- Holds a cordless laboratory handpiece upright on a bench; the user lifts it out and drops it back with one hand.
- The handpiece weighs 1.8 N and its head overhangs to one side. Its foot is an oval 47.7 × 33 mm with edges rounded 2 mm, and its underside rests 12.5 mm above the bench. Small moulding marks lie within 10 mm of the foot's centre.
- Below sit a steel disc, 82 mm in diameter, from 7 to 10 mm above the bench, and a base disc, 87.2 mm in diameter, from 3 to 5 mm. Both have a 7 mm centre hole and four screw holes at 34.5 mm radius; the screws are 2.2 mm tapping screws. The base disc's upper edge is chamfered 1.2 mm, and cups round its screw holes rise to 7 mm above the bench and carry the steel disc.
- Drips from pipettes must not collect round the foot.
- Width at most 110 mm.
- 20,000 a year.

The foot must drop in without aim and still stand straight. The pocket therefore leaves 0.4 mm round the foot at its floor and widens upward, to about 1.3 mm near the rim. It is 22 to 26 mm deep.

I mould the stand in ABS as a hollow dome with 2.2 mm walls, a little thinner at the skirt, where it is 91.6 mm across. Dome and pocket both open along one vertical pull. The pocket wall is hollow behind too, so no thick mass surrounds the foot.

A sump 0.8 mm deep and 12 mm in radius at its floor keeps the moulding marks off the seat. A 3 mm gutter crosses it, and a central pipe with a bore just under 4 mm takes drips through the 7 mm holes to the bench.

Four 5 mm bosses with 1.8 mm pilot holes end on the steel disc's top face, so the screws clamp disc and base together against them.

The part in build123d (millimetres):

```python
"""Stand."""

from math import cos, pi, radians, sin, sqrt, tan
from build123d import *

DRAFT = 0.6
LEAN = tan(radians(DRAFT))
PILOT = 1.8
BOSS = 5
TILT = 15
HEAD = Pos(-67.5, 0, 172) * Rot(0, TILT, 0)
DECK_R = 420
DECK_Z = -3
OVAL_L = 67.5
OVAL_W = 20
OVAL_FULL = 0.4
GRIP = [(-23.3, 6, 24.4, 6, 16.5, 0), (-23.3, 26, 24.4, 25, 16.5, 0), (-23.2, 46, 24.1, 43, 16.4, 0), (-22.9, 66, 23.5, 60, 16.1, 0), (-22.2, 86, 22.6, 76, 15.6, 0),
        (-20.8, 106, 21.9, 89, 15.1, 0), (-18.8, 122, 22.2, 98.5, 14.7, 0.01), (-17.5, 133, 23, 104.5, 14.5, 0.07), (-16, 140, 23, 109, 14.5, 0.25),
        *((-16, 142, 23, 112, 14.5, flare) for flare in (0.55, 0.85, 1.15))]
FULL = 2.4
FOOT_Z = 12.5
STAND_R = 46.8
SKIRT_R = 45.8
STAND_Z = -5
STAND_WALL = 2.2
STAND_EDGE = 1
FEET_H = 3
BASE_T = 2
STAND_SCREW_R = 34.5
DRAIN_R = 3.2
POCKET_GAP, SUMP_R, SUMP_DEEP, GUTTER_Y = 0.4, 12, 0.8, 15.5
BALLAST_Z = FEET_H + 2 * BASE_T
BALLAST_T = 3.04


def deck_z(x, y=0, h=0):
    return DECK_Z - DECK_R + sqrt((DECK_R + h) ** 2 - x * x - y * y)


def block(x0, x1, y0, y1, z0, z1):
    return Solid.make_box(x1 - x0, y1 - y0, z1 - z0, Plane((x0, y0, z0)))


def pin(radius, start, way, length, lean=0):
    """A round pin that grows by lean along its way."""
    plane = Plane(start, z_dir=way)
    return Solid.make_cone(radius, radius + lean * length, length, plane) if lean else Solid.make_cylinder(radius, length, plane)


def pilot(start, way, depth):
    return pin(PILOT / 2, start, way, depth, -LEAN)


def oval(t, inset):
    return OVAL_L - (OVAL_L - inset) * cos(t), (OVAL_W - inset) * sin(t) * sqrt(1 + OVAL_FULL * cos(t) ** 2)


def grip_point(row, t):
    x0, z0, x1, z1, half, flare = row
    r = (abs(cos(t)) ** FULL + abs(sin(t)) ** FULL) ** (-1 / FULL)
    s, (x, y) = (1 - r * cos(t)) / 2, oval(t, 0.8)
    rim = (HEAD * Pos(x, y, deck_z(x, y))).position
    return Vector(x0 + s * (x1 - x0), half * r * sin(t), z0 + s * (z1 - z0)) * (1 - flare) + rim * flare


def pocket(grow=0):
    """The grip's section with a gap round it, opening upward from a rounded floor."""
    x0, _, x1, _, half, _ = GRIP[0]
    gap = POCKET_GAP + grow
    with BuildPart() as well:
        for z, g in ((FOOT_Z - grow, gap), (45, gap + 1.3)):
            with BuildSketch(Plane.XY.offset(z)):
                with BuildLine():
                    Spline([grip_point((x0 - g, 0, x1 + g, 0, half + g, 0), k * pi / 14) for k in range(28)], periodic=True)
                make_face()
        loft(ruled=True)
        fillet(well.faces().sort_by(Axis.Z)[0].edges(), STAND_WALL / 2 + grow)
    return well.part


def dome(inset=0):
    return Pos(0, 0, STAND_Z) * Rot(0, 90, 0) * Solid.make_sphere(STAND_R - inset)


STAND_SCREWS = [p.position for p in PolarLocations(STAND_SCREW_R, 4)]

with BuildPart() as room:
    add(dome(STAND_WALL))
    add(pocket(STAND_WALL), mode=Mode.SUBTRACT)
    add([pin(BOSS / 2, p + (0, 0, BALLAST_Z + BALLAST_T), (0, 0, 1), 25, LEAN) for p in STAND_SCREWS], mode=Mode.SUBTRACT)
    fillet(room.faces().filter_by(GeomType.SPHERE).edges().filter_by(GeomType.BSPLINE), 0.6)
with BuildPart() as stand:
    add(dome())
    add(pin(SKIRT_R, (0, 0, FEET_H), (0, 0, 1), STAND_R, -LEAN), mode=Mode.INTERSECT)
    chamfer(stand.faces().sort_by(Axis.Z)[0].edges(), STAND_EDGE)
    add(pocket(), mode=Mode.SUBTRACT)
    fillet(stand.faces().filter_by(GeomType.SPHERE).edges().filter_by_position(Axis.Z, 28, 45), 0.9)
    add(room.part, mode=Mode.SUBTRACT)
    add(pin(SUMP_R, (0, 0, FOOT_Z - SUMP_DEEP), (0, 0, 1), 1, 1), mode=Mode.SUBTRACT)  # clears the gate marks on the grip's foot
    add(pin(DRAIN_R, (0, 0, FEET_H), (0, 0, 1), FOOT_Z - FEET_H - 1, LEAN))  # a gutter and a pipe drain the pocket
    add([block(-1.5, 1.5, -GUTTER_Y, GUTTER_Y, FOOT_Z - SUMP_DEEP, FOOT_Z + 1), pin(DRAIN_R - 1.3, (0, 0, FEET_H), (0, 0, 1), FOOT_Z, -LEAN)], mode=Mode.SUBTRACT)
    with BuildSketch(Plane.XZ):  # the notches in the pocket's rim
        Polygon((0, 41), (6, 36.5), (16, 34.8), (16.5, 41), align=None)
    extrude(amount=30, both=True, mode=Mode.SUBTRACT)
    add([pilot(p + (0, 0, BALLAST_Z + BALLAST_T), (0, 0, 1), 13) for p in STAND_SCREWS], mode=Mode.SUBTRACT)

result = stand.part
```
